The cap closes the rear of a 100 mm spindle body and brings in both water and power. On the body's rear face, the datum, are four M5 threads on a 38 mm radius at 0, 90, 180 and 270 degrees, and two 5 mm water holes on the same radius at plus and minus 25 degrees. This face is 92 mm across; the body's outer sleeve ends 0.15 mm below it, which leaves an open seam under the cap's rim. A bearing seat, 62.9 mm across, stands 4 mm proud in the middle, and coiled leads above it reach 25 mm radius and 17 mm height. Outside go two hose fittings with M8 x 1 studs, 15 mm long, and a power socket with a 30 mm square flange, M3 screws on a 23 mm square and a 17 mm insert; its leads are drawn through the cap for soldering. Water reaches 4 bar, and a leak at the joint must not find the leads. 2,000 a year.

Water and wiring share this part, so each gets its own zone. I turn it from aluminium 6061, 100 mm across and 26 mm long, then drill, mill, tap and anodise it.

A 63 mm recess fits over the bearing seat and centres the cap. It is 4.1 mm deep, so the cap bears on the body and not on the seat. Behind it a 56 mm hollow, ending 20 mm from the joint face, holds the leads. The 6 mm floor left over takes the socket's screws. The 19 mm socket hole is rounded 1.5 mm at both edges, because the leads are pulled across them.

The water passes straight through at 38 mm radius, outside the hollow. Recesses 1.15 mm deep at both ends squeeze 1.5 mm O-rings by 23 %. From each port at the joint face, a slot 2 mm wide and 0.3 mm deep leads outwards, so a leak appears at the body's seam and not among the leads.

The model, in OpenSCAD:

```openscad
// Rear cap.

$fn = 96;
eps = 0.01;

BODY_D = 100;
CAP_L = 26;
EDGE_BREAK = 0.3;  // at counterbores
PORT_R = 38;
PORT_ANGLE = 25;
PORT_D = 5;
SEAL_DEPTH = 1.15;
PORT_RECESS_D = 9;
STUD_RECESS_D = 11;
// slots that lead a leak at the ports out to the seam, away from the wiring
WEEP_W = 2;
WEEP_DEPTH = 0.3;
WEEP_R = 47.5;
SEAT_FLANGE_D = 63;
SEAT_FLANGE_L = 4;
STUD_L = 15;
SOCKET_SCREWS = 23;
SOCKET_HOLE_D = 19;
// wiring room in the cap
HOLLOW_D = 56;
HOLLOW_L = 20;
SOCKET_HOLE_R = 1.5;  // both edges of the hole through which the leads are drawn

// chamfers of the turned profile
FRONT_CHAMFER = 0.2;
REAR_CHAMFER = 0.6;
SEAT_CHAMFER = 0.3;

SOCKET_TAP_D = 3;
PORT_TAP = [8, 1, STUD_L + 1.5];  // diameter, pitch, depth
M5_HOLE = [5.5, 10, 6];  // hole diameter, counterbore diameter, counterbore depth
CAP_HOLES = [0, 90, 180, 270];
PORTS = [PORT_ANGLE, -PORT_ANGLE];


module polar(r, angles) {
    for (a = angles) rotate([0, 0, a]) translate([r, 0, 0]) children();
}

module body() {
    r = BODY_D / 2;
    seat_r = SEAT_FLANGE_D / 2;
    seat_z = SEAT_FLANGE_L + 0.1;
    rotate_extrude($fn = 192)
        polygon([
            [r - FRONT_CHAMFER, 0], [r, FRONT_CHAMFER],
            [r, CAP_L - REAR_CHAMFER], [r - REAR_CHAMFER, CAP_L],
            [0, CAP_L], [0, HOLLOW_L],
            [HOLLOW_D / 2, HOLLOW_L], [HOLLOW_D / 2, seat_z],
            [seat_r, seat_z],
            [seat_r, SEAT_CHAMFER], [seat_r + SEAT_CHAMFER, 0]
        ]);
}

// A blind tapped hole down from z = 0; its core goes three pitches further.
module tap_hole(d, pitch, depth) {
    translate([0, 0, -depth]) cylinder(d = d, h = depth + eps);
    translate([0, 0, -depth - 3 * pitch]) cylinder(d = d - pitch, h = depth + 3 * pitch);
}

// Counterbored screw hole down from z = 0, with a broken edge.
module cap_hole() {
    r = M5_HOLE[1] / 2;
    translate([0, 0, -CAP_L - eps]) cylinder(d = M5_HOLE[0], h = CAP_L);
    rotate_extrude()
        polygon([
            [0, -M5_HOLE[2]], [r, -M5_HOLE[2]], [r, -EDGE_BREAK],
            [r + EDGE_BREAK + eps, eps], [0, eps]
        ]);
}

module port() {
    translate([0, 0, -eps]) {
        cylinder(d = PORT_D, h = CAP_L + 2 * eps);
        cylinder(d = PORT_RECESS_D, h = SEAL_DEPTH + eps);
    }
    translate([0, 0, CAP_L - SEAL_DEPTH]) cylinder(d = STUD_RECESS_D, h = SEAL_DEPTH + eps);
    translate([0, 0, CAP_L]) tap_hole(PORT_TAP[0], PORT_TAP[1], PORT_TAP[2]);
}

module weep_slot() {
    translate([0, 0, -eps])
        linear_extrude(WEEP_DEPTH + eps)
            hull() for (x = [PORT_R, WEEP_R]) translate([x, 0]) circle(d = WEEP_W);
}

// The hole for the leads, rounded out at both faces.
module socket_hole() {
    r = SOCKET_HOLE_R;
    x = SOCKET_HOLE_D / 2 + r;
    rotate_extrude()
        polygon(concat(
            [[0, HOLLOW_L - eps], [x, HOLLOW_L - eps]],
            [for (a = [270:-6:180]) [x + r * cos(a), HOLLOW_L + r + r * sin(a)]],
            [for (a = [180:-6:90]) [x + r * cos(a), CAP_L - r + r * sin(a)]],
            [[x, CAP_L + eps], [0, CAP_L + eps]]
        ));
}

difference() {
    body();
    polar(PORT_R, CAP_HOLES) translate([0, 0, CAP_L]) cap_hole();
    polar(PORT_R, PORTS) port();
    for (a = PORTS) rotate([0, 0, a]) weep_slot();
    socket_hole();
    for (i = [-1, 1], j = [-1, 1])
        translate([i * SOCKET_SCREWS / 2, j * SOCKET_SCREWS / 2, HOLLOW_L - eps])
            cylinder(d = SOCKET_TAP_D, h = CAP_L - HOLLOW_L + 2 * eps);
}
```
